The outer half of a loudspeaker-type magnet circuit, for an underwater projector built six times a year. z runs forward from its rear face.

- Bulkhead behind it: a pilot 69.94 mm across and 4 high; four M10 screws on radius 60 that reach in 16 mm; eight 12.5 mm air passages on radius 98, which must continue to the front. Both are evenly spaced, with each screw midway between two passages.
- Round it: a housing bore of radius 110, not to be touched.
- Inside: three ring magnets, 150 across, 37 bore, 20 thick, then a 36 mm pole plate whose face comes to z = 140. A centring ring of 178.8 and a copper liner of 178.9 mm fit round them.
- A central sleeve starts at z = 19 with 16 mm of M30 x 1.5 thread, then a 35.96 shank. Behind it a 30 mm stop plate moves 9.5 mm each way.

It carries the magnets' flux and a 1,600 N peak force, in air that may be damp.

The pot is first a flux path, so it is mild steel, turned from solid and zinc plated against damp air.

The magnets have 16,600 mm² of face. The wall, from radius 89.5 to 109.7, keeps 11,700 mm² after the eight air passages are taken out, so it stays below 1.6 T as long as the magnets give less than 1.1. The floor is 44 mm thick and offers 20,700 mm² at the magnets' edge.

The outside stands 0.3 mm clear of the housing; only the bulkhead's pilot centres the pot. Bore, floor and sleeve seat are cut in one chucking, because they centre the magnets and the rod to each other. A 46 mm pocket behind the thread gives the stop plate room.

The vents run through the full 140 mm and are drilled from both ends. They pass 2.25 mm from the bore.

The model, in build123d:

```python
"""Magnet pot. The bulkhead's pilot centres it; it stands clear of the housing's bore."""

from build123d import *

FACE_X = 1924
SEAL_RING_T = 16
HOUSING_L = 187
HOUSING_BORE = 110
SEAL_X = FACE_X - SEAL_RING_T
HOUSING_X = SEAL_X - HOUSING_L
MOUNT_T = 8
BACK_SPIGOT = 22
MOUNT_X = HOUSING_X - MOUNT_T
POT_X = MOUNT_X + BACK_SPIGOT
POT_R, POT_FLOOR, POT_BORE, POT_SCREW_R, PILOT_R, PILOT_L = HOUSING_BORE - 0.3, 44, 89.5, 60, 35, 4
VENT_R, VENT_D = 98, 12.5  # the air behind the piston passes them at 26 m/s at full stroke and 20 Hz
MAGNET_T = 20
MAGNETS = 3
POLE_T = 36
POLE_BOSS = 3
POT_L = POT_FLOOR + MAGNETS * MAGNET_T + POLE_T
POLE_FACE = POT_X + POT_L
SLEEVE_D = 36
SLEEVE_L = 124
SLEEVE_THREAD = 16
SLEEVE_X = POLE_FACE + POLE_BOSS - SLEEVE_L
THREADS = {3: (0.5, 3.4), 4: (0.7, 4.5), 5: (0.8, 5.5), 6: (1, 6.6), 8: (1.25, 9), 10: (1.5, 11), 12: (1.75, 13.5), 16: (2, 17.5)}
BOLT_TAP = 22
DOWN = (Align.CENTER, Align.CENTER, Align.MAX)


def circle_of(count, r, z, start=0, under=False):
    return [Rot(0, 0, start + 360 * k / count) * Pos(r, 0, z) * Rot(180 * under, 0, 0) for k in range(count)]


POT_SCREWS, VENTS = circle_of(4, POT_SCREW_R, 0, 45, True), circle_of(8, VENT_R, 0, 22.5, True)


def turned(*corners, mode=Mode.ADD):
    """Revolves a half section about Z. A corner is (r, z), or (r, z, chamfer)."""
    points = []
    for k, (r, z, *edge) in enumerate(corners):
        here = Vector(r, z)
        ways = [(Vector(*corners[(k + step) % len(corners)][:2]) - here).normalized() for step in (-1, 1)]
        points += [here + way * edge[0] for way in ways] if edge else [here]
    with BuildSketch(Plane.XZ) as half:
        Polygon(*points, align=None)
    revolve(half.sketch, Axis.Z, mode=mode)


def drilled(places, d, depth):
    with Locations(*places):
        Hole(d / 2, depth)


def tap_drill(size, pitch=None):
    return round(size - (pitch or THREADS[size][0]) + 0.01, 1)


def tapped(places, size, depth):
    """A blind thread, with its tap drill two pitches deeper."""
    core, floor = tap_drill(size) / 2, depth + 2 * THREADS[size][0]
    drilled(places, size, depth)
    drilled(places, 2 * core, floor)
    with Locations(*[p * Pos(0, 0, -floor) for p in places]):
        Cone(0, core, 0.6 * core, align=DOWN, mode=Mode.SUBTRACT)


thread = SLEEVE_X - POT_X
with BuildPart() as pot:
    turned((PILOT_R, 0, 0.5), (POT_R, 0, 1), (POT_R, POT_L, 1), (POT_BORE, POT_L, 0.5), (POT_BORE, POT_FLOOR), (SLEEVE_D / 2, POT_FLOOR, 0.5),
           (SLEEVE_D / 2, thread + SLEEVE_THREAD), (15, thread + SLEEVE_THREAD), (15, thread), (23, thread), (23, PILOT_L + 0.5), (PILOT_R, PILOT_L + 0.5))
    tapped(POT_SCREWS, 10, BOLT_TAP)
    drilled(VENTS, VENT_D, POT_L)

result = pot.part
```
